A hand knob outside a drum works a damper inside, and this spindle joins them. Distances run inward from the knob's shoulder. The knob has a plain 5 mm bore, 10.5 mm deep, and must stay fixed to the spindle. It rests on a washer 1.52 mm thick with a 7.2 mm bore. Then come the drum's wall, to 8.57 mm, with a 5.3 mm hole, and on its inner face a 3 mm felt washer squeezed by 0.9 mm, a 1 mm steel washer and a 0.7 mm retaining clip for a 4 mm groove. A damper nut with an M5 thread works between 26.6 and 42.2 mm, and a lock nut 6.2 mm high follows it. The damper pulls inward with up to 40 N. One per drum, 10,000 a year.

The spindle has to hold a knob at one end, turn in the wall without rattling and drive a nut at the other. I cold-head it from C10C wire and roll the thread, knurl and groove, so there is little waste, and plate it with nickel.

The outer 9 mm is knurled to 5.08 mm and pressed into the knob's 5 mm bore. A collar, 7 mm across and 1.2 mm thick, stops the knob and disappears in the washer's bore.

The groove begins at 11.67 mm, which is the wall's 8.57 mm plus 2.1 mm of squeezed felt and 1 mm of washer. The felt then keeps the spindle tight. At its 4 mm core, 40 N is only 3 MPa.

The M5 thread starts at 14.5 mm, clear of the clip, and runs to the tip at 50 mm, just past the lock nut.

CAD program (CadQuery, mm):

```python
"""Muffler screw."""

import cadquery as cq

DRUM_R = 176.2
WRAP_T, GLUE, WALL = 0.5, 0.05, 6.5
SHELL_R = DRUM_R - WRAP_T - GLUE
INNER_R = SHELL_R - WALL
INSIDE = INNER_R - DRUM_R
DIAL_WASHER = (7.2, 12.5, 1.52)
KNOB_FELT, FELT_SQUEEZE, INNER_WASHER = (5.3, 12, 3), 0.9, (5.3, 10, 1)
SCREW = dict(d=5, pitch=0.8, length=50, plain=14.5, grip=9, collar=(7, 1.2),  # the knob is pressed on as far as the collar
             groove=(4, INSIDE - DIAL_WASHER[2] - KNOB_FELT[2] + FELT_SQUEEZE - INNER_WASHER[2], 0.75))  # M5, for a DIN 6799 clip
KNURL_FIT = 0.08


def screw_top(d, grip, collar, **_):
    """The muffler screw's collar, and above z = 0 its knurled end."""
    seat, (collar_d, collar_h) = (d + KNURL_FIT) / 2, collar
    return [(d / 2, -collar_h), (collar_d / 2, -collar_h), (collar_d / 2, 0), (seat, 0), (seat, grip), (0, grip)]


d, length, (groove_d, groove_z, groove_w) = SCREW["d"], SCREW["length"], SCREW["groove"]
groove = (
    cq.Workplane("XY", origin=(0, 0, groove_z - groove_w))
    .circle(d)
    .circle(groove_d / 2)
    .extrude(groove_w)
)
screw = (
    cq.Workplane("XZ")
    .polyline([(0, -length), (d / 2 - 0.5, -length), (d / 2, SCREW["pitch"] - length), *screw_top(**SCREW)])
    .close()
    .revolve(360, (0, 0, 0), (0, 1, 0))
    .faces(">Z")
    .edges()
    .fillet(0.3)
    .cut(groove)
)

result = screw
```
